Three of these slide outward 6 mm, 120° apart, in an air gripper; 4,500 a year. Zero is the gripper's axis and the guide's floor, jaws closed.

The guide is 15.97 mm wide and runs out to radius 31. Its walls are broken from 10.6 to 16.4 mm. A cover lies from 5.0 to 9.5 mm high, with a window 10.4 mm wide from radius 9.3 outward.

A lever head, 4.94 mm thick and 5 mm wide, drives the jaw from below. Its centre is at radius 10.5, 1.05 to 1.75 mm high, and its tip reaches 3.4 mm. A chamfered rod head, 13.93 mm across, rises on the axis from −3.7 to 4.3 mm as the jaws open.

Fingers sit above the cover: two M4 screws 13 mm apart, a 4 mm pin midway at radius 21.8, and a 5 mm cross tenon.

Loads: 516 N from the lever; statically 540 N upward, 11.7 N m about the travel, 12.6 N m about the other axes.

The lever head presses on the pocket's wall with about 1,200 MPa, and the guide faces slide all day. That calls for a hard jaw: 420 stainless steel, milled from square bar in two set-ups, hardened, then ground on the guide's faces.

The section is an inverted T. The foot, 15.92 × 4.94 mm, takes lift and tilt under the cover. The 10 mm neck passes the window and carries the finger at 11 mm, 1.5 mm above the cover.

A long foot tilts less, so it runs inward to 2 mm from the axis. Its blunt 120° point leaves about 1.2 mm between neighbours when closed. A 1.8 mm bevel underneath clears the rising rod head.

The foot's inner corners cross the breaks in the guide walls. A lead of 0.25 mm at 15° keeps them from catching. The pocket is 5 mm wide and 3.7 mm deep, and its roots are rounded so they don't crack in hardening.

The part in CadQuery (millimetres):

```python
"""Jaw. x = 0 is the locating hole, 21.8 mm from the gripper's axis, and +x points outward; z = 0 is the guide's floor."""

import math
import cadquery as cq

EDGE, BREAK = 0.3, 0.2  # lead-in chamfer of holes, slots and spigots; broken edges that show
POINT, SPOT_POINT = 140, 118  # of the carbide drills; of the drill that chamfers a hole where a countersink has no room
M4 = 4
M4_CORE = 3.3
STROKE = 6  # of each jaw
BODY_H = 39
GUIDE_W, GUIDE_Z = 16, 34  # jaw slots: width before anodising, which takes 0.03, and floor above the body's base
PIVOT_R = 13.5
SOCKET_W = 5
JAW_R, JAW_L, JAW_W, JAW_H = 21.8, 21, 10, 11
FOOT_W, FOOT_H = GUIDE_W - 0.08, BODY_H - GUIDE_Z - 0.06  # ground to a running fit
FOOT_CORNER, NECK_ROOT, KEY_ROOT, POCKET_ROOT = 1, 0.25, 0.38, 0.76  # the roots are rounded for the quench
NOSE_R, NOSE_W, NOSE_ANGLE = 2, 4.6, 120  # the three feet nearly meet at the axis
FOOT_LEAD, FOOT_LEAD_ANGLE = 0.25, 15  # at the foot's inner corners, which run into the breaks in the guide's walls
NOSE_BEVEL = 1.8  # clears the rod's head, even with the jaw lagging by its play
JAW_POCKET_X, JAW_POCKET_L, JAW_POCKET_DEPTH = PIVOT_R - STROKE / 2 - JAW_R, 10.5, 3.7
KEY_W, KEY_DEPTH = 5, 2.5  # cross slot for the finger's tenon
FINGER_PITCH, FINGER_THREAD, FINGER_DRILL, FINGER_MOUTH = 13, 6, 7.1, 0.1  # two M4 for the finger
LOCATOR_D, LOCATOR_DEPTH = 4, 4.5  # H8, for an ISO 8734 pin
REAM_STOCK, REAM_RUNOUT = 0.2, 0.7  # a reamed hole's drill is so much smaller and deeper
HANGING = (True, True, False)


def cone_height(d, angle=POINT):
    return d / 2 / math.tan(math.radians(angle / 2))


def blind_hole(d, depth, drill_d, drill_depth, mouth=EDGE, sink=90):
    """A tapped or reamed hole below z = 0: its chamfer, its finished length, and the drilled end."""
    return (
        cq.Workplane("XZ")
        .polyline([
            (0, 0),
            (d / 2 + mouth, 0),
            (d / 2, -cone_height(2 * mouth, sink)),
            (d / 2, -depth),
            (drill_d / 2, -depth),
            (drill_d / 2, -drill_depth),
            (0, -drill_depth - cone_height(drill_d)),
        ])
        .close()
        .revolve(360, (0, 0, 0), (0, 1, 0))
    )


def reamed_hole(d, depth, sink=90):
    return blind_hole(d, depth, round(d - REAM_STOCK, 1), depth + REAM_RUNOUT, sink=sink)


def foot_outline():
    """The jaw's foot from above: a blunt point toward the axis, a lead on each flank, cut corners at the rim."""
    tip, end, eased = NOSE_R - JAW_R, JAW_L / 2, FOOT_W / 2 - FOOT_LEAD
    shoulder = tip + cone_height(2 * eased - NOSE_W, NOSE_ANGLE)
    flank = shoulder + FOOT_LEAD / math.tan(math.radians(FOOT_LEAD_ANGLE))
    half = [(end, FOOT_W / 2 - FOOT_CORNER), (end - FOOT_CORNER, FOOT_W / 2), (flank, FOOT_W / 2), (shoulder, eased), (tip, NOSE_W / 2)]
    return cq.Workplane("XY").polyline(half + [(x, -y) for x, y in reversed(half)]).close()


tip = NOSE_R - JAW_R
pocket = (
    cq.Workplane("XY")
    .center(JAW_POCKET_X, 0)
    .slot2D(JAW_POCKET_L, SOCKET_W, 90)
    .extrude(JAW_POCKET_DEPTH)
    .faces(">Z").edges().fillet(POCKET_ROOT)
)
nose_bevel = (
    cq.Workplane("XZ")
    .polyline([(tip, 0), (tip + NOSE_BEVEL, 0), (tip, NOSE_BEVEL)])
    .close()
    .extrude(FOOT_W, both=True)
)
jaw = (
    foot_outline().extrude(FOOT_H)
    .cut(pocket)
    .faces("<Z").edges().chamfer(EDGE)
    .cut(nose_bevel)
)

# Neck with the two pads
neck = cq.Workplane("XY", origin=(0, 0, FOOT_H)).box(JAW_L, JAW_W, JAW_H - FOOT_H, centered=HANGING)
key = (
    cq.Workplane("XY", origin=(0, 0, JAW_H - KEY_DEPTH))
    .box(KEY_W, FOOT_W, KEY_DEPTH, centered=HANGING)
    .edges("|Y and <Z").fillet(KEY_ROOT)
)
neck_root = cq.selectors.BoxSelector(
    (-JAW_L / 2 - NECK_ROOT, -JAW_W / 2 - NECK_ROOT, FOOT_H - NECK_ROOT),
    (JAW_L / 2 - NECK_ROOT, JAW_W / 2 + NECK_ROOT, FOOT_H + NECK_ROOT),
)
jaw = (
    jaw.union(neck)
    .edges(neck_root).fillet(NECK_ROOT)
    .cut(key)
    .faces(">Z").edges().chamfer(BREAK)
)
finger_hole = blind_hole(M4, FINGER_THREAD, M4_CORE, FINGER_DRILL, mouth=FINGER_MOUTH)
for x in (-FINGER_PITCH / 2, FINGER_PITCH / 2):
    jaw = jaw.cut(finger_hole.translate((x, 0, JAW_H)))
jaw = jaw.cut(reamed_hole(LOCATOR_D, LOCATOR_DEPTH, SPOT_POINT).translate((0, 0, JAW_H - KEY_DEPTH)))

result = jaw
```
